Winding wire must not touch a motor's steel core, and the circuit board needs a seat above it. Heights are from the core's upper face.

- Core: 9 high; yoke radius 5.4, four teeth 2.3 wide, shoes from radius 8.1, slot mouths 1.2. Four pegs, 1 across and 0.3 high, stand at radius 5.5 on the teeth. A second insulator lines the lower half.
- Coils: 48 turns of 0.2 wire a tooth, radius 6.05 to 7.4, building up 2.4.
- Tube through the middle: 9.4 across; the insulator must grip it.
- Board: underside at 4.9, bore 10.
- Two terminal pins, 0.5 x 0.4, at radius 8.2, 0° and 90°, from 2.3 up; the head is 0.9 wide and 0.5 high. Wire is wrapped on them just under the board.
- Magnet: bore 18.8, turning, up to 2.8.
- UL 94 V-0; 500,000 a year.

Lining, coil former and board seat are one straight-pull moulding in PA6 V0, made round the two pins so that their heads are locked in.

Slot liners 0.6 thick reach 4.4 down, just short of half the core, so the two insulators never meet before they seat. Flanges 3 high, at the inner and outer ends of each tooth, keep the turns in; the coil's top is level with them.

The collar is 4.9 high and carries the board. Its bore is 9.32 for the first 1.5, a light press on the 9.4 tube, and then widens to 9.6 at the top, which starts easily onto the tube.

Pits 0.4 deep take the core's pegs. The posts round the pins stop 0.6 below the board, which leaves room for the wire wraps. Their outer sides reach radius 9.0, 0.4 short of the magnet.

The part in CadQuery (millimetres):

```python
"""Board insulator. It is the hub insulator, which lines the core's lower half, with a collar added that is pressed on the tube and seats the board. Only the board insulator has pits for the core's pegs, so the core fits one way up."""

import cadquery as cq

DRAFT = 1
TUBE_HEAD_D = 9.4
TEETH = 4
SHEETS = 18
SHEET_T = 0.5
YOKE_R = 5.4
SHOE_BACK_R = 8.1
SHOE_R = 8.85
TOOTH_W = 2.3
MOUTH_W = 1.2
SLOT_R = 0.3
LOCK_AT, LOCK_D, LOCK_H = 5.5, 1, 0.3  # interlocks
LINER_T, LINER_PLAY, LINER_L, BOBBIN_H, PLATE_R, PLATE_BORE, FLANGE_INNER_R, FLANGE_OUTER_R = 0.6, 0.05, 4.4, 3, 8.6, 9.6, 6, 7.5
COLLAR_D, COLLAR_H, COLLAR_BORE, COLLAR_GRIP = 11, 4.9, TUBE_HEAD_D - 0.08, 1.5
PIN_AT, PIN_POST_W, PIN_POST_T, WRAP_H = 8.2, 2.4, 1.6, 0.6
PIN_W, PIN_T, PIN_L, PIN_HEAD_W, PIN_HEAD_L, PIN_SUNK, PIN_ANGLES = 0.5, 0.4, 4.4, 0.9, 0.5, 2.6, (0, 90)
CORE_H = SHEETS * SHEET_T


def turned(*profile):
    """A solid of revolution about Z from (radius, z) points."""
    return cq.Workplane("XZ").polyline(profile).close().revolve(360, (0, 0, 0), (0, 1, 0))


def ring(outside, bore, height):
    return cq.Workplane("XY").circle(outside / 2).circle(bore / 2).extrude(height)


def slots(inset, height, both=False):
    """The four winding slots, each wall moved in by the inset."""
    tooth = cq.Workplane("XY").box(3 * SHOE_R, TOOTH_W + 2 * inset, 4 * CORE_H)
    return (
        cq.Workplane("XY")
        .circle(SHOE_BACK_R - inset)
        .circle(YOKE_R + inset)
        .extrude(height, both=both)
        .cut(tooth)
        .cut(tooth.rotate((0, 0, 0), (0, 0, 1), 90))
        .edges("|Z")
        .fillet(SLOT_R)
    )


def make_hub_insulator():
    """Origin on the face that lies on the core: liners below it, bobbin flanges above."""
    wall = LINER_PLAY + LINER_T
    mouths = (
        cq.Workplane("XY")
        .polarArray(SHOE_BACK_R, 180 / TEETH, 360, TEETH)
        .rect(SHOE_BACK_R - YOKE_R, MOUTH_W)
        .extrude(CORE_H, both=True)
    )
    return (
        ring(2 * PLATE_R, PLATE_BORE, LINER_T)
        .union(ring(2 * FLANGE_INNER_R, 2 * (FLANGE_INNER_R - wall), BOBBIN_H))
        .union(ring(2 * (FLANGE_OUTER_R + wall), 2 * FLANGE_OUTER_R, BOBBIN_H))
        .union(slots(LINER_PLAY, -LINER_L))
        .cut(slots(wall, CORE_H, both=True))
        .cut(mouths)
    )


def make_pin():
    """Its head anchors it in the insulator."""
    return (
        cq.Workplane("XY")
        .box(PIN_T, PIN_W, PIN_L, centered=(True, True, False))
        .union(cq.Workplane("XY").box(PIN_T, PIN_HEAD_W, PIN_HEAD_L, centered=(True, True, False)))
    )


collar = turned(
    (COLLAR_BORE / 2, 0),
    (COLLAR_D / 2 + 0.1, 0),
    (COLLAR_D / 2, COLLAR_H),
    (PLATE_BORE / 2, COLLAR_H),
    (COLLAR_BORE / 2, COLLAR_GRIP),
)
pits = (
    cq.Workplane("XY")
    .polarArray(LOCK_AT, 0, 360, TEETH)
    .circle(LOCK_D / 2 + LINER_PLAY)
    .extrude(LOCK_H + 0.1)
)
insulator = make_hub_insulator().union(collar).cut(pits)

# posts round the pins; they end short of the board, for the wraps of the winding's ends
post = (
    cq.Workplane("XY")
    .center(PIN_AT, 0)
    .slot2D(PIN_POST_W, PIN_POST_T, 90)
    .extrude(COLLAR_H - WRAP_H, taper=DRAFT / 2)
)
pin = make_pin().translate((PIN_AT, 0, COLLAR_H - PIN_SUNK))
for a in PIN_ANGLES:
    insulator = insulator.union(post.rotate((0, 0, 0), (0, 0, 1), a))
    insulator = insulator.cut(pin.rotate((0, 0, 0), (0, 0, 1), a))

result = insulator
```
